- Job: close the top of an electric cylinder, guide its rod and take the end stop. Datum: barrel's top face, heights upward.
- Barrel: 65 mm square, register 50.5 H7 and 12 mm deep, M5 threads 12 mm deep on a 55 mm square.
- Rod: 35 f7, push and pull only. It runs in a bought dry bush, 35 x 39 x 20 mm, for an H7 seat.
- Wiper: 35 x 43 mm, 5 mm high, with a 39 mm lip standing 1.5 mm above it. The lip must end below 20.2, where a set screw in the rod can come down to.
- Buffer ring below: 44.9 mm across, 9 mm long, bead 45.8 x 1.4 mm at its root. Its free end must lie at -17.
- O-ring 58 x 2 mm against the barrel's face.
- Stop load about 6,000 N upward; cardboard dust outside.
- Quantity: 1,200 a year.

The rod's bush has to be in line with the barrel's bore, so the spigot and the bush seat are cut in one set-up. The cap is milled from 70 mm square 6061-T6 bar and anodised black.

The spigot is 50.47 mm across and 11 mm long. The buffer's seat is 3 mm deep in its end, with the floor at -8, so a 9 mm buffer ends at -17. A 46 mm undercut at the floor takes the bead.

The bush sits directly above, from -8 to 12. The wiper's groove runs from 13.5 to 18.5, too high for the 15 mm flange, so a boss 50 mm across and 5 mm high carries it. The lip then ends at 20, level with the boss.

Four M5 heads sink 8 mm into the flange and leave 7 mm under them. The stop load is 1,500 N a screw, or 1,500 / 14.2 mm² = 106 MPa.

The part in CadQuery (millimetres):

```python
"""Front cap."""

import cadquery as cq

EDGE = 0.5  # broken edges and lead-ins
LEAD_IN = 1  # on the spigot
CLEAR = {3: 3.4, 4: 4.5, 5: 5.5, 6: 6.6}  # clearance holes
HEAD_BORE = {3: 6, 4: 7.5, 5: 9}
REGISTER_D = 50.5
TIE_PITCH, TIE_M = 55, 5  # the four corner screws
END_W, END_R = 66, 5.5
CAP_H = 15
CAP_EDGE = 0.4
BOSS_D, BOSS_H = 50, 5
CAP_SINK = 8  # depth of the counterbores
SPIGOT_D = REGISTER_D - 0.03
CAP_SPIGOT = 11
ORING_D, ORING_CORD = 58, 2  # face seal against the barrel's top
ORING_GROOVE_W, ORING_GROOVE_H = 2.6, 1.5
BUSH_D = 39
BUSH_L = 20
ROD_WAY = 36  # the cap's bore between bush and wiper
WIPER_MOUTH = 39
WIPER_D, WIPER_H, WIPER_LIP = 43, 5, 1.5  # groove for a 35 x 43 rod wiper, whose lip ends level with the boss
FRONT_SEAT_D = 45
SEAT_H = 3
UNDERCUT = 1
UNDERCUT_H = 1.5

top = CAP_H + BOSS_H
seat = SEAT_H - CAP_SPIGOT
wiper = top - WIPER_LIP

boss = (
    cq.Workplane("XY", origin=(0, 0, CAP_H))
    .circle(BOSS_D / 2)
    .extrude(BOSS_H)
    .faces(">Z")
    .edges()
    .chamfer(EDGE)
)
spigot = (
    cq.Workplane("XY")
    .circle(SPIGOT_D / 2)
    .extrude(-CAP_SPIGOT)
    .faces("<Z")
    .edges()
    .chamfer(LEAD_IN)
)

middle = ORING_D + ORING_CORD
oring_groove = (
    cq.Workplane("XY")
    .circle((middle + ORING_GROOVE_W) / 2)
    .circle((middle - ORING_GROOVE_W) / 2)
    .extrude(ORING_GROOVE_H)
)

# the whole bore, from the spigot's end up to the boss
bore = (
    cq.Workplane("XZ")
    .polyline(
        [
            (0, -CAP_SPIGOT),
            (FRONT_SEAT_D / 2 + EDGE, -CAP_SPIGOT),
            (FRONT_SEAT_D / 2, -CAP_SPIGOT + EDGE),
            (FRONT_SEAT_D / 2, seat - UNDERCUT_H),
            ((FRONT_SEAT_D + UNDERCUT) / 2, seat - UNDERCUT_H),
            ((FRONT_SEAT_D + UNDERCUT) / 2, seat),
            (BUSH_D / 2 + EDGE, seat),
            (BUSH_D / 2, seat + EDGE),  # H7
            (BUSH_D / 2, seat + BUSH_L),
            (ROD_WAY / 2, seat + BUSH_L),
            (ROD_WAY / 2, wiper - WIPER_H),
            (WIPER_D / 2, wiper - WIPER_H),
            (WIPER_D / 2, wiper),
            (WIPER_MOUTH / 2, wiper),
            (WIPER_MOUTH / 2, top),
            (0, top),
        ]
    )
    .close()
    .revolve(360, (0, 0), (0, 1))
)

cap = (
    cq.Workplane("XY")
    .rect(END_W, END_W)
    .extrude(CAP_H)
    .edges("|Z")
    .fillet(END_R)
    .faces(">Z")
    .edges()
    .chamfer(CAP_EDGE)
    .union(boss)
    .union(spigot)
    .cut(oring_groove)
    .cut(bore)
    .copyWorkplane(cq.Workplane("XY", origin=(0, 0, CAP_H)))
    .rarray(TIE_PITCH, TIE_PITCH, 2, 2)
    .cboreHole(CLEAR[TIE_M], HEAD_BORE[TIE_M], CAP_SINK)
)

result = cap
```
